- Holds a row of loose, upright slats on which sheet metal lies while a laser cuts it. Four of these pieces run side by side along each pallet.
- Datum: pallet's underside and mid-length.
- End members: inner faces at ±1,560 mm.
- Cross bars: 12 mm thick, 80 mm high, at 0 and ±780 mm. Each has a notch from below, 16 mm wide and 20 mm high, where this piece crosses.
- Slats: 36, each 3 mm thick, at every multiple of 78 mm from the middle up to ±1,482 mm, except at the bars. Their lower edges stand 20 mm up, their tips 85 mm. Worn slats are lifted out by hand.
- Nothing may hang below the underside.
- Load: 2,000 N, spread along the length.
- Hot slag and sparks fall past it.
- 800 a year.

This is a long strip with 39 accurate slots, so laser cutting gives outline and slots in one operation. I use 8 mm S235, which welds to the bars and end members.

The strip is 3,120 mm long and 45 mm high. Every slot goes down to 20 mm above the underside, where the slats rest. Each slat is thus held over 25 mm of its height. The slots are 3.3 mm wide: loose enough to lift a slat out, close enough to keep it upright. Three slots of 12.3 mm let the strip interlock with the notched bars.

Under a slot only 8 x 20 mm of steel is left. Between bars 780 mm apart, 0.64 N/mm gives a moment of at most wL²/8 = 49 N m, or about 91 MPa. The top edge stays 40 mm below the slat tips, away from the cut.

CAD program (build123d, mm):

```python
"""Slat comb."""

from build123d import *

FIELD_L = 3120
SLAT_PITCH = 78
SLAT_T = 3
SLAT_Z0 = 20
COMB_T = 8
COMB_H = 45
PALLET_BAR_T = 12
CUT = Mode.SUBTRACT


def block(x0, x1, y0, y1, z0, z1, mode=Mode.ADD):
    with Locations(((x0 + x1) / 2, (y0 + y1) / 2, (z0 + z1) / 2)):
        Box(abs(x1 - x0), abs(y1 - y0), abs(z1 - z0), mode=mode)


def row(start, end, pitch):
    """As many places at this pitch as fit, centred between start and end."""
    count = round((end - start) / pitch)
    return [(start + end - (count - 1) * pitch) / 2 + k * pitch for k in range(count)]


SLOT_XS = row((SLAT_PITCH - FIELD_L) / 2, (FIELD_L - SLAT_PITCH) / 2, SLAT_PITCH)
PALLET_BAR_XS = SLOT_XS[9::10]
SLAT_XS = [x for x in SLOT_XS if x not in PALLET_BAR_XS]

with BuildPart() as comb:
    block(-FIELD_L / 2, FIELD_L / 2, -COMB_T / 2, COMB_T / 2, 0, COMB_H)
    for xs, t in ((SLAT_XS, SLAT_T), (PALLET_BAR_XS, PALLET_BAR_T)):
        with Locations(*[(x, 0, COMB_H) for x in xs]):
            Box(t + 0.3, COMB_T, 2 * (COMB_H - SLAT_Z0), mode=CUT)

result = comb.part
```
